A linear actuator raises and lowers the roller of a floor sweeper. This piece anchors the actuator's rear eye to the frame.

- The datum is the eye's axis, which runs across the machine. The actuator points rearward and pushes and pulls level, with 500 N, 700 N at peak.
- Its fork has a gap of 6 and takes a 6 mm pin.
- The fork's slot ends 10.5 behind the axis; the body behind it is taller than the fork.
- The frame offers two steel faces: the underside of a plate, 53 above the axis, and the upright rear face of a 30 mm square tube, 22 ahead of it. The tube hangs directly under the plate, and its corners are rounded to 3.
- The anchor must stay put for the machine's life, in dust.
- 3,000 are needed a year.

The frame's two faces form a corner above and ahead of the eye, so a flat plate that fills this corner can be welded along both. I laser-cut it from 4 mm S235, which leaves 1 on each side in the fork. It is coated with the frame.

The weld runs 31 along the plate and 24 down the tube's flat, between its rounded corners. The eye then hangs only 26 below the tube weld's end. There the lug is 31 wide: 700 × 26 = 18.2 N m on 4 × 31² / 6 = 641 mm³ gives 28 MPa. The pin presses with 700 / (6 × 4) = 29 MPa. Both are far below the steel's 235.

The rear edge is 9 behind the axis, which keeps it 1.5 off the slot's end. The hole is 6.2 and is plugged while the frame is coated, so the pin slides in by hand.

The model, in CadQuery:

```python
"""Actuator lug, drawn about the machine's origin: the eye's axis lies at y = -235, z = 162, and +y is rearward."""

import cadquery as cq

LEVER_T = 4
DECK_Z = 215
TUBE = 30
TUBE_Y = -272
SWING_Y = -100
SWING_Z = 122
LEVER_L = 40
ACTUATOR_L = 135

ROD_EYE = (SWING_Y, SWING_Z + LEVER_L)
CASE_EYE = (SWING_Y - ACTUATOR_L, ROD_EYE[1])

(y, z), tube = CASE_EYE, TUBE_Y + TUBE / 2
lug = (
    cq.Workplane("YZ")
    .polyline([(tube, DECK_Z), (y + 9, DECK_Z), (y + 9, z - 9), (y - 8, z - 9), (tube, DECK_Z - TUBE + 3)])
    .close()
    .extrude(LEVER_T / 2, both=True)
    .edges("|X").edges("<Z").edges(">Y").fillet(8)
    .edges("|X").edges("<Z").edges("<Y").fillet(6)
    .faces(">X").workplane(origin=(0, y, z)).hole(6.2)
)

result = lug
```
